- The port upright fin at the tail of a towed underwater body; it steadies it at 4 knots and holds one end of a tailplane. One a year.
- Datum: deck top, at the deck's front edge, in the plane of the tailplane's end.
- Steel deck: 12.7 mm thick, 655 mm long, reaching 136 mm outboard of that plane. The fin is welded to it.
- Tailplane: its flat end lies against the fin's inboard side. An M24 bolt, head inside the fin, enters it 366 mm aft and 586 mm up. A socket must reach the head from outboard.
- Side load from the water: about 1 kN. Ropes may drag over the front edge.
- Sea water; the deck has a drain hole under the fin.

A hollow foil is stiff for its weight and needs only one sheet. Steel of 4.8 mm is laser-cut and rolled round a nose of 43 mm radius, which also lets ropes slide off. The two flanks run back 543 mm and are stitch-welded at the trailing edge.

The inboard flank is flat and upright, so the tailplane's end lies fully against it; all the taper is in the outboard one. The nose leans aft by 16°, and the flanks' lower edges are cut to sit level on the deck. Cut square to its lean, the nose would stand 13.5 mm clear of the deck at its front, too wide a gap to weld. So the sheet's lower edge is carried down in a curve round the nose, by 14 mm at the very front, and ground level after rolling; it meets the deck all round. The trailing corner stands 700 mm up.

The inboard flank has a 26 mm hole for the M24 bolt. Opposite it, a pocket 130 mm wide is cut from 50 mm below the bolt up to the tip, for the socket. S355 welds to the deck and is painted with it.

The part in CadQuery (millimetres):

```python
"""Port fin. The origin is on the nose's axis at the deck's top, 53 aft of the deck's front edge and 43 outboard of the tailplane's end.
z runs up the nose, which leans 16 degrees aft; x runs aft and 16 degrees down, y inboard."""

import math
import cadquery as cq

T5 = 4.76
T13 = 12.7
CLEAR = {3: 3.4, 4: 4.5, 5: 5.5, 6: 6.6, 8: 9, 10: 11, 12: 13.5, 16: 17.5, 20: 22, 24: 25, 30: 31, 36: 39, 42: 44}
DECK_Z = 860
FIN_X = -2748
FIN_SWEEP = 16
FIN_RAKE = 8
FIN_SPAN = 640
NOSE_R, FLANK = 43, 543
TAPER = 2 * math.degrees(math.atan((NOSE_R - T5 - 0.5) / FLANK))
PLANE_AT, PLANE_PITCH, PIVOT, POCKET = (-2960, 1430), 16, 105, 130


def sin(degrees):
    return math.sin(math.radians(degrees))


def cos(degrees):
    return math.cos(math.radians(degrees))


def tan(degrees):
    return math.tan(math.radians(degrees))


DECK_TOP = DECK_Z + T13
FLAT_FLANK = cq.Plane(origin=(0, T5 - NOSE_R, 0), xDir=(1, 0, 0), normal=(0, -1, 0))
SLANT_FLANK = cq.Plane(origin=(NOSE_R * sin(TAPER), NOSE_R * cos(TAPER), 0), xDir=(cos(TAPER), -sin(TAPER), 0), normal=(-sin(TAPER), -cos(TAPER), 0))
NOSE_LIFT = NOSE_R * sin(TAPER) * tan(FIN_SWEEP)
TIP_ANGLE = FIN_SWEEP + FIN_RAKE
PIVOT_AT = (PLANE_AT[0] - PIVOT * cos(PLANE_PITCH), PLANE_AT[1] + PIVOT * sin(PLANE_PITCH))
FIN_PIVOT = (-(PIVOT_AT[0] - FIN_X) * cos(FIN_SWEEP) - (PIVOT_AT[1] - DECK_TOP) * sin(FIN_SWEEP), -(PIVOT_AT[0] - FIN_X) * sin(FIN_SWEEP) + (PIVOT_AT[1] - DECK_TOP) * cos(FIN_SWEEP))
FIN_TIP = [(0, FIN_SPAN), *((u, FIN_SPAN + u * tan(TIP_ANGLE)) for u in (FIN_PIVOT[0] - POCKET / 2, FIN_PIVOT[0] + POCKET / 2, FLANK))]
FIN_FOIL = dict(  # the outlines of the two flanks, from the nose's root round to its tip, and the hole in the flat one
    flat=[(0, 0), (FLANK, FLANK * tan(FIN_SWEEP)), FIN_TIP[3], FIN_TIP[0]],
    slant=[(0, NOSE_LIFT), (FLANK, NOSE_LIFT + FLANK * cos(TAPER) * tan(FIN_SWEEP)), (FLANK, FIN_TIP[3][1] - 0.3), FIN_TIP[2],
           (FIN_TIP[2][0], FIN_PIVOT[1] - 50), (FIN_TIP[1][0], FIN_PIVOT[1] - 50), FIN_TIP[1], FIN_TIP[0]],
    hole=FIN_PIVOT)


def foil(flat, slant, hole):
    root, tip = flat[0][1] - NOSE_R, flat[-1][1]
    nose = (
        cq.Workplane("YZ")
        .moveTo(-NOSE_R, root)
        .rect(T5, tip - root, centered=False)
        .revolve(180 + TAPER, (0, 0), (0, -1))
    )
    # The nose is drawn too long, and cut in line with the flat flank's lower edge
    reach = 2 * NOSE_R
    rise = reach * (flat[1][1] - flat[0][1]) / flat[1][0]
    below = (
        cq.Workplane("XZ")
        .polyline([(-reach, flat[0][1] - rise), (reach, flat[0][1] + rise), (reach, root - NOSE_R), (-reach, root - NOSE_R)])
        .close()
        .extrude(reach, both=True)
    )
    flat_flank = (
        cq.Workplane(FLAT_FLANK)
        .polyline(flat)
        .close()
        .moveTo(*hole)
        .circle((CLEAR[24] + 1) / 2)
        .extrude(T5)
    )
    slant_flank = cq.Workplane(SLANT_FLANK).polyline(slant).close().extrude(T5)
    return nose.cut(below).union(flat_flank).union(slant_flank)


result = foil(**FIN_FOIL).mirror("XZ")
```
